- Closes the lower end of a lift column and passes its load to a flat steel plate beneath. Datum: the column's axis, at this part's underside.
- Above: an extruded tube, 163 mm square with 5 mm chamfers, with M10 threads at (±73, ±73) mm. The screws come from below, through this part.
- Also above: a 16 mm square steel rod at (9, 27) mm with an M6 thread in its end. It pushes down with 1,230 N, at times 2,450 N, and must not turn. Its screw goes in from below and may not stand out.
- When the column is closed, three buffers 10 mm wide rest on top of this part, at (50, 50), (-50, 50) and (50, -50) mm. They can take over the rod's load.
- A knock on the column puts up to 10.3 kN on each M10 place.
- Height: 18 mm at most.
- Dust must stay out of the tube. Mop water that creeps underneath must run out again.
- Needed: 1,000 a year.

Most of this part only closes a hole, while five spots carry load, and three more under the buffers when the column is closed. A die casting in A380 puts metal just there: a 4 mm deck on top, a 4 mm rim, and bosses under the four screws and the rod. Three ribs each way stiffen the deck. Each buffer lands 6 mm from two of them; with a third of 2,450 N it bends them with about 90 N/mm², and A380 yields at about 160. The part is 15 mm high.

The rod stands in a socket 2 mm deep with 0.15 mm of play a side, which stops it turning. Its boss goes straight down to the steel plate; at 2,450 N it bears about 7 N/mm². The M6 screw's seat lies 7 mm up, so its 6 mm head stays inside.

The deck is closed against dust. The ribs end 2 mm above the underside, and notches 2 mm high pierce the rim, so water finds a way out from every pocket. Draft is 1° outside and 3° in the pockets.

The part in CadQuery (millimetres):

```python
"""End plate. Die casting: a ribbed deck, open underneath, with drain notches in its rim."""

import math
import cadquery as cq

RIGHT = (1, 0, 0)
LEFT = (-1, 0, 0)
BACK = (0, 1, 0)
FRONT = (0, -1, 0)
CLEAR = {3: 3.4, 4: 4.5, 5: 5.5, 6: 6.6, 8: 9.0, 10: 11.0}  # ISO 273 medium


def corners(x, y):
    return [(x, y), (-x, y), (-x, -y), (x, -y)]


def cones(bottom, top, height, places):
    cone = cq.Solid.makeCone(bottom, top, height)
    return cq.Workplane("XY").pushPoints(places).eachpoint(lambda loc: cone.moved(loc))


def turned(outline, at):
    """Revolves (radius, z) corners about the z of `at`."""
    return cq.Workplane("XZ", origin=at).polyline(outline).close().revolve(360, (0, 0, 0), (0, 1, 0))


END_T = 15

OUTER_WIDTH = 163
OUTER_CORNER = 5  # chamfer
OUTER_BLEND = 1.5
BOTTOM_BOLTS = corners(73, 73)
DRAFT = 1
CHAIN_X = 9
CHAIN_Y = -8
ROD_W = 16
ROD_OFFSET = 35
ROD_SOCKET = 2
OUTER_ROD = (CHAIN_X, CHAIN_Y + ROD_OFFSET)


def stage_outline(grow=0):
    return (
        cq.Sketch()
        .rect(OUTER_WIDTH + 2 * grow, OUTER_WIDTH + 2 * grow)
        .vertices()
        .chamfer(OUTER_CORNER + grow * (2 - math.sqrt(2)))
        .reset()
        .vertices()
        .fillet(max(OUTER_BLEND + grow, 1))
        .reset()
    )


END_DECK, END_RIM, END_RIB, END_NOTCH_W, END_NOTCH_H = 4, 4, 3, 7, 2
END_NOTCHES = {FRONT: (-45, -28, 28), RIGHT: (-45, -28, 28), BACK: (48, 23, -7, -38, -56), LEFT: (-45, -28, 28)}
END_RIBS = (-44, 0, 44)
END_ROD_SEAT = 7  # the rod's screw bears this far above the underside

outline, pocket = stage_outline(), stage_outline(-END_RIM)
under = END_T - END_DECK

hollow = (
    cq.Workplane("XY")
    .placeSketch(pocket)
    .extrude(under, taper=3)
    .cut(cones(10, 10.6, under, BOTTOM_BOLTS))
    .cut(cones(12.4, 13, under, [OUTER_ROD]))
)
for plane in ("XZ", "YZ"):
    for at in END_RIBS:
        rib = (
            cq.Workplane(plane)
            .polyline([
                (at - END_RIB / 2 + 0.5, END_NOTCH_H),
                (at + END_RIB / 2 - 0.5, END_NOTCH_H),
                (at + END_RIB / 2, END_NOTCH_H + under),
                (at - END_RIB / 2, END_NOTCH_H + under),
            ])
            .close()
            .extrude(OUTER_WIDTH, both=True)
        )
        hollow = hollow.cut(rib)

socket_w = ROD_W + 0.3
socket_mouth = socket_w + 2 * ROD_SOCKET * math.tan(math.radians(5))
rod_socket = (
    cq.Workplane("XY", origin=(*OUTER_ROD, END_T - ROD_SOCKET))
    .rect(socket_w, socket_w)
    .workplane(offset=ROD_SOCKET)
    .rect(socket_mouth, socket_mouth)
    .loft()
)

plate = (
    cq.Workplane("XY")
    .placeSketch(outline)
    .extrude(END_T, taper=DRAFT)
    .cut(hollow)
    .cut(cones(CLEAR[10] / 2 + 0.6, CLEAR[10] / 2, END_T, BOTTOM_BOLTS))
    .cut(turned([(0, 0), (6.5, 0), (6.1, END_ROD_SEAT), (3.6, END_ROD_SEAT), (3.3, END_T), (0, END_T)], (*OUTER_ROD, 0)))
    .cut(rod_socket)
)
for face, places in END_NOTCHES.items():
    inside = cq.Plane(
        origin=tuple(c * (OUTER_WIDTH / 2 - END_RIM - 1) for c in face),
        xDir=(abs(face[1]), abs(face[0]), 0),
        normal=face,
    )
    for at in places:
        notch = (
            cq.Workplane(inside)
            .polyline([
                (at - END_NOTCH_W / 2, 0),
                (at - 2, -END_NOTCH_H),
                (at + 2, -END_NOTCH_H),
                (at + END_NOTCH_W / 2, 0),
                (at + 2, END_NOTCH_H),
                (at - 2, END_NOTCH_H),
            ])
            .close()
            .extrude(END_RIM + 2)
        )
        plate = plate.cut(notch)

result = plate
```
